We need a tube that carries an arm joint's wires through its motor and turns the output's encoder disc at the rear. All positions run from the ledge in the output flange on which its front end stands.

- Flange seat: 17.02 bore, 0 to 6 mm, for retaining compound.
- Ball bearing, 17 bore: 45.5 to 50.5. The shaft must slide through it at assembly.
- Lip seal for a 17 mm shaft: 51.5 to 54.5.
- Motor shaft, 18 bore: from there to 122.5.
- Encoder disc: front face at 128.1, 2.5 thick, bore 16.02 with two flats 15.04 apart, clamped by an M16x0.75 nut 2 mm thick.
- Rear wire bush: made for a 13 mm bore.

Bearing and seal spin round the shaft at up to 3,000 rpm, in grease. It carries only seal drag and the disc. We build 2,400 a year.

The seal's lip rubs at 0.017 x π x 50 = 2.7 m/s, so the shaft needs a hard land that won't rust. I take drawn tube in 420 stainless, turn it, harden the seal land and grind it.

The front 55.5 mm is 16.99 across. That slides in the 17 mm bearing and leaves 0.03 for compound in the flange. Behind the seal I relieve it to 16.96, which lets the rest pass the bearing freely and leaves 0.52 mm all round inside the motor shaft.

The bore is 13 throughout, leaving 1 to 2 mm of wall. Pressing a set screw on that could distort it, so the disc is clamped endways: a shoulder at 128.1 sets its face, and the M16x0.75 end takes the nut. Two flats 15 apart fix its angle. The end runs 5 mm past the shoulder, for 4.5 mm of disc and nut. A 0.5 mm chamfer leads it into the flange.

CAD program (build123d, mm):

```python
"""Large hollow shaft. z runs to the rear; the front end, which stands on the flange's ledge, is at z = -6."""

from types import SimpleNamespace as Sizes
from build123d import *

PLAY = 0.04
SEAT = 0.01
LEAD_IN, EDGE, GAP = 0.5, 0.3, 0.5
BEARINGS = {"6706": (30, 37, 4), "6805": (25, 37, 7), "6803": (17, 26, 5), "6704": (20, 27, 4), "6701": (12, 18, 4), "6801": (12, 21, 5)}
LARGE = Sizes(
    name="Large", d=118, belly=123, rear_d=119, length=130, stub_z=70.5, stub=63, neck=12, cap_h=19.5, cap_r=12,
    wall=4, cap_wall=2.5, neck_d=115, socket_d=106, throat_d=101, rim_m=4, rim_n=10, rim_l=10, slip=0.06,  # walls and coupling
    lip=6, mouth_d=98, mouth_l=8, cord=1.5, ledge_d=86, ledge_t=10,  # cap seat and gear ledge
    seal=(100, 110, 4), skirt_d=92, pocket_d=92, web=7.5, out_m=5, out_n=8, out_pcd=66, out_l=16, pin=4,  # output flange
    gear=25, spline_d=85, spline_t=10, spline_boss=67, spline_pcd=75, spline_m=4, spline_n=12, spline_screw=20, head_room=7.5,  # the gear's rigid ring
    gear_l=46, cup_d=63.4, cup_hub=40, cam_t=10, cam_web=5, keepers=(16, 30),  # its cup and cam; screws from bearing to spacer and to support
    gear_d=107, race_d=78, roller_d=86, roller_z=11, roller_l=20, gear_m=5, gear_n=8, gear_pcd=96, gear_screw=50,  # crossed rollers for 260 Nm of tilt
    nose_d=32, hub_d=45, hub_t=5, hub_pcd=38, hub_screw=10, rotor_seat=28, snap_d=24.2, tail_d=24, flats=22.5, disc_seat=21,  # rotor shaft
    tube_d=17, tube_bore=13, inner_seal=(17, 23, 3), front="6706", rear="6805", inner="6803",  # hollow shaft and bearings
    nut_m=16, nut_p=0.75, nut_af=19, tube_flats=15,  # seat and nut of the output's encoder disc
    support_d=85, support_t=5, support_end=92.5, plate_z=98, plate_pcd=78, plate_screw=12, m=3, notch=8, window=52,  # support and plate
    stator_d=70, stator_bore=42, stack_z=61.5, stack=25, turns=4,  # motor
    brake_d=64, brake_t=14, brake_pcd=57, brake_screw=20, disc_d=34.5, reader="iC-MU150",  # brake and encoders
    pillar_af=5.5, board_d=96, board_flat=38, pass_y=12, bundle=5.4,  # board and bus
    cap_pcd=105, cap_start=0, cap_screw=16,
    sockets={"J1": (240, 29, 11), "J2": (0, 29, -10), "J3": (120, 38, 0), "J4": (240, 41, -6), "J5": (240, 29, -9)},
    rated=87, peak=204, motor="70x25 48 V 530 W 1.7 Nm", amps=10,  # both torques are the gear's; it bears 133 on average, and the motor gives 136
    brake="2 Nm", strands=2, leads=(80, 60), bows=(40, 34),
    grams=Sizes(outer=330, inner=660, spline=165, cup=55, cam=105, stator=385, rotor=132, brake=250, lining=35, disc=14, out_disc=7, nut=2, screw=1.4),
)
WRIST = Sizes(
    name="Wrist", d=79, belly=81, rear_d=79, length=110, stub_z=62, stub=42, neck=9, cap_h=13, cap_r=7.5,
    wall=3.2, cap_wall=2, neck_d=77, socket_d=70, throat_d=66, rim_m=3, rim_n=8, rim_l=8, slip=0.05,
    lip=4.5, mouth_d=69.5, mouth_l=7, cord=1, ledge_d=61, ledge_t=7,
    seal=(67, 75, 4), skirt_d=62, pocket_d=59, web=5.5, out_m=4, out_n=8, out_pcd=42, out_l=12, pin=3,
    gear=17, spline_d=60, spline_t=8, spline_boss=48, spline_pcd=54, spline_m=3, spline_n=8, spline_screw=16, head_room=5.8,
    gear_l=37, cup_d=44, cup_hub=27, cam_t=8, cam_web=3.5, keepers=(12, 25),
    gear_d=73, race_d=52, roller_d=60, roller_z=9, roller_l=16, gear_m=3, gear_n=8, gear_pcd=67, gear_screw=40,
    nose_d=21, hub_d=32, hub_t=5, hub_pcd=26, hub_screw=8, rotor_seat=18.5, snap_d=16.4, tail_d=16.5, flats=15.5, disc_seat=15,
    tube_d=12, tube_bore=9, inner_seal=(12, 16, 3), front="6704", rear="6803", inner="6701",
    nut_m=11, nut_p=0.5, nut_af=14, tube_flats=10.4,
    support_d=60, support_t=4, support_end=70.5, plate_z=74, plate_pcd=55, plate_screw=8, m=2.5, notch=7, window=38,
    stator_d=50, stator_bore=30, stack_z=51.5, stack=14, turns=3,
    brake_d=46, brake_t=11, brake_pcd=41, brake_screw=16, disc_d=30, reader="iC-MU",
    pillar_af=4, board_d=68, board_flat=28, pass_y=7, bundle=4.5, cap_pcd=55, cap_start=60, cap_screw=8,
    sockets={"J1": (240, 22.5, 8), "J2": (0, 21.5, -8), "J3": (120, 27, -1), "J4": (240, 20, -5), "J5": (0, 22, 15.5)},
    rated=31, peak=70, motor="50x14 48 V 140 W 0.45 Nm", amps=2.7,  # both torques are the gear's
    brake="0.4 Nm", strands=1, leads=(70, 50), bows=(34, 27),
    grams=Sizes(outer=142, inner=230, spline=70, cup=22, cam=48, stator=115, rotor=42, brake=100, lining=12, disc=10, out_disc=6, nut=1, screw=0.6),
)
BOARD_T = 1.6
READ_GAP = 1.5
DISC_H = 5
DISC_HUB, DISC_NUT = 2.5, 2  # the output's disc lies between a shoulder and a nut
COLLAR_L = 3.6
PILLAR_H = 8
for j in (LARGE, WRIST):
    j.reach = j.stub + j.neck + GAP  # from this axis to the next module's output face
    j.spigot = j.neck + GAP
    j.spigot_d = j.socket_d - j.slip
    j.journal_d = j.tube_d - SEAT  # g5: the hollow shaft slides in its bearing
    j.key_z = j.neck - j.pin
    j.pin_angle = 180 / j.gear_n  # the housing's dowel stands between two gear screws, the spacer's opposite
    j.band_bore = j.neck_d - (1.2 if j is LARGE else 0.8)  # stretched on
    j.ledge_z = j.gear_l + j.support_t
    j.hub_z = j.gear_l - GAP
    j.spline_z = j.hub_z - j.spline_t
    j.nose_z = j.hub_z - BEARINGS[j.inner][2] - 1
    j.land_end = j.hub_z + j.inner_seal[2] + 1
    j.front_z = j.hub_z + j.hub_t + GAP
    j.wave_z = j.front_z + BEARINGS[j.front][2]
    j.rear_z = j.plate_z - BEARINGS[j.rear][2]
    j.tail_z = j.plate_z + COLLAR_L
    j.brake_end = j.plate_z + j.brake_t
    j.disc_z = j.brake_end + DISC_H + GAP
    j.board_z = j.disc_z + READ_GAP
    j.board_top = j.board_z + BOARD_T
    j.tube_step = j.board_top + READ_GAP
    j.tube_top = j.tube_step + DISC_HUB + DISC_NUT + GAP
    j.thread_z = j.tube_step + DISC_HUB - 1.5 * j.nut_p
    j.bridge_z = j.board_top + PILLAR_H
    j.end = j.length + j.lip
    j.lip_d = j.rear_d - 2 * j.cap_wall - 0.5
    j.groove_d = j.rear_d - 2 * j.cap_wall - 1.6 * j.cord - 0.1
    j.groove_z = j.length + j.lip / 2
    j.sill = j.ledge_z + j.ledge_t + 4


def half_section(points, plane=Plane.XZ):
    """Half the section of a round piece, from corners (diameter, z); a third size is a chamfer, or a radius if negative."""
    with BuildSketch(plane) as section:
        with BuildLine():
            Polyline([(p[0] / 2, p[1]) for p in points], close=True)
        make_face()
        for d, z, size in (p for p in points if len(p) == 3):
            corner = section.vertices().sort_by_distance((d / 2, z, 0))[0]
            if size > 0:
                chamfer(corner, size)
            else:
                fillet(corner, -size)
    return section.sketch


UP = (Align.CENTER, Align.CENTER, Align.MIN)


def shaft_flats(across, d, z, length):
    """Takes two flats off the shaft being built, from z up."""
    with Locations((0, across / 2 + 2, z), (0, -across / 2 - 2, z)):
        Box(d, 4, length, align=UP, mode=Mode.SUBTRACT)


j = LARGE

start, d, relief = 1.5 - j.web, j.journal_d, j.tube_d - PLAY
with BuildPart() as piece:
    revolve(half_section([(j.tube_bore, start), (d, start, LEAD_IN), (d, j.land_end), (relief, j.land_end), (relief, j.tube_step, 0.1), (j.nut_m, j.tube_step),
                          (j.nut_m, j.tube_top, EDGE), (j.tube_bore, j.tube_top, 0.2)]), Axis.Z)
    shaft_flats(j.tube_flats, j.tube_d, j.tube_step, j.tube_top - j.tube_step)

result = piece.part
```
